An incubator's shelf carries culture plates and draws out through a window 436 mm wide. Moist air must rise through it. 3,000 are made a year.

Datum: x from the centreline, y back from the runners' front ends, z up from their sliding faces; mm.

- Runners: 424 long, sliding faces from x = ±199 to webs at ±210.5. Lips at z = 17 overhang them from ±203 outward.
- Stop lugs: x = ±186 to ±199, y = 0 to 20, tops at z = 0.
- Travel: at least 200 to a stop, without tipping under an even load. Lifting the shelf frees it.
- An air duct stands at y = 510.
- Load: 157 N. At least 12 plates of 127.76 x 85.48 in one layer, which must not slide off the back.
- 37 °C and humid; 180 °C when sterilising; wiped with 70% ethanol.

At 418 x 465 mm the deck holds 3 x 5 plates and passes the window with 9 mm a side.

Tipping limits the travel. The shelf's middle lies 230 mm behind the runners' front ends, so two tabs stop it at 225 mm, with an even load still 5 mm inside. They are lanced from the deck and hang 3.4 mm. The sides are 13 mm high under lips at 17 mm, so a 4 mm lift carries the tabs over the lugs.

The front folds down 13 mm and the rear up 18 mm, which also keeps plates on. If these two folds share all the bending, the front one sees (157/2 x 398/8)/41 mm³ = 95 MPa, under half the yield of 304 stainless steel. The rear fold is only 394 mm wide, to pass between the runners' lips.

The deck's 288 holes of 10 mm let air through; the margins stay plain where it slides. So regular a pattern suits a turret punch, followed by folding, in 1.21 mm sheet.

CAD program (build123d, mm):

```python
"""Shelf. Its front face is y = 0, which lies 2.42 mm before the runners' front ends when it is pushed in."""

from itertools import pairwise
from build123d import *

T = 1.21
UNDER = (Align.CENTER, Align.CENTER, Align.MAX)
LAP = 24
SHELF_W = 418
SHELF_L = 465
SHELF_SIDE = 13
SHELF_HOLE, SHELF_PITCH, SHELF_GRID = 10, 24, (16, 18)
LUG = 20
SHELF_TRAVEL = 225
LANCE = (8, 4)
SHELF_STOPS = [(x, 2 * T + LUG + SHELF_TRAVEL + (T - LANCE[1]) / 2) for x in (-192, 192)]


def mid(length):
    return -length / 2, length / 2


def holes(places, d, depth=4):
    with Locations(*places):
        Cylinder(d / 2, 2 * depth, mode=Mode.SUBTRACT)


def windows(places, size, depth=4):
    with Locations(*places):
        Box(*size, 2 * depth, mode=Mode.SUBTRACT)


def bent(plane, points, t, span, r=None):
    """A bent strip: points follow one face, the metal lies to their left, and span runs along the plane's axis."""
    r, way, face = r or t, sum(plane.z_dir), [Vector(p) for p in points]
    left = [(b - a).normalized().rotate(Axis.Z, 90) for a, b in pairwise(face)]
    back = [p + (m + n) * (t / (1 + m.dot(n))) for p, m, n in zip(face, [left[0], *left], [*left, left[-1]])]
    with BuildPart() as strip:
        with BuildSketch(plane.offset(way * span[0])) as section:
            Polygon(*face, *back[::-1], align=None)
            for p, q, (m, n) in zip(face[1:], back[1:], pairwise(left)):
                for corner, radius in zip((p, q), (r + t, r) if m.cross(n).Z > 0 else (r, r + t)):
                    fillet(section.vertices().sort_by_distance(corner)[0], radius)
        extrude(amount=way * (span[1] - span[0]))
    return strip.part


def channel(plane, width, legs, t, span, r=None):
    """A U whose back lies on the plane's first axis."""
    return bent(plane, [(-width / 2, legs), (-width / 2, 0), (width / 2, 0), (width / 2, legs)], t, span, r)


def shelf_blank():
    with BuildPart() as p:
        add(channel(Plane.XZ, SHELF_W, SHELF_SIDE, T, (2 * T, SHELF_L - 2 * T)))
        add(bent(Plane.YZ, [(LAP, T), (0, T), (0, -13)], T, mid(SHELF_W - 4 * T)))
        add(bent(Plane.YZ, [(SHELF_L - LAP, 0), (SHELF_L, 0), (SHELF_L, 18)], T, mid(SHELF_W - LAP)))
    return p.part


with BuildPart() as p:
    add(shelf_blank())
    holes([Pos(0, SHELF_L / 2) * at for at in GridLocations(SHELF_PITCH, SHELF_PITCH, *SHELF_GRID)], SHELF_HOLE)
    windows(SHELF_STOPS, LANCE)
    with Locations(*[(x, y + LANCE[1] / 2, T) for x, y in SHELF_STOPS]):
        Box(LANCE[0], T, LANCE[1] + T / 2, align=UNDER)  # stop tabs, near the edge on which a drawn shelf tips

result = p.part
```
